We need a ring that seats a round window in a vacuum lid and sets how hard the window squeezes its seal.

Datum: floor and axis of the lid's pocket, which is 63.6 mm across and 8.78 deep.
- On the floor lies an O-ring of 3 ± 0.09 mm cord, round a metal upstand of 44 mm outside diameter, 1.8 high and part of the lid. Your ring closes the groove on the outside.
- Squeeze 20 to 28% at all tolerances; groove at most 85% full.
- The glass is 60 mm across and 6 thick. It must not touch the aluminium lid, nor the flange that closes the pocket's top.

A cushion and the air, less the seal's push, press the glass down with about 590 N. The ring sits on the air side, dry, at 15 to 60 °C. We need 200 a year.

The glass needs a soft, clean seat at an exact height. PTFE gives the first, and turning from tube, with the ledge faced last, the second.

The ledge is 2.28 mm high: (3 − 2.28)/3 = 24% squeeze. Held within 0.03, it stays between 20.6 and 27.2% over the cord's tolerance. A bore of 52.4 leaves a groove 4.2 wide, which the cord fills to 7.07/(4.2 x 2.28) = 74%.

Less the glass's bevel, the ledge carries it on a band about 3.5 wide. 590 N over some 615 mm² is 1 MPa, low enough for PTFE.

Above the ledge a 1.5 wall surrounds the glass with 0.2 play in diameter and keeps it off the lid. It ends level with the glass, 0.5 below the flange, with a 0.5 lead-in. The outside is 63.2. That leaves 0.4 in the pocket, and the ring grows by about 0.33 when warmed from 20 to 60 °C.

The model, in CadQuery:

```python
"""Large centring ring."""

import cadquery as cq

glass_d = 60
glass_t = 6
ring = 44
CORD = 3
SQUEEZE = 0.24
LEDGE_T = CORD * (1 - SQUEEZE)
GROOVE_W = 4.2
GLASS_PLAY = 0.2
CENTRING_WALL = 1.5
LEAD_IN = 0.5

bore, seat = ring / 2 + GROOVE_W, (glass_d + GLASS_PLAY) / 2
rim = seat + CENTRING_WALL
top = LEDGE_T + glass_t

cup = (
    cq.Workplane("XZ")
    .polyline([(bore, 0), (rim, 0), (rim, top), (seat + LEAD_IN, top), (seat, top - LEAD_IN), (seat, LEDGE_T),
               (bore, LEDGE_T)])
    .close()
    .revolve(360, (0, 0, 0), (0, 1, 0))
)

result = cup
```
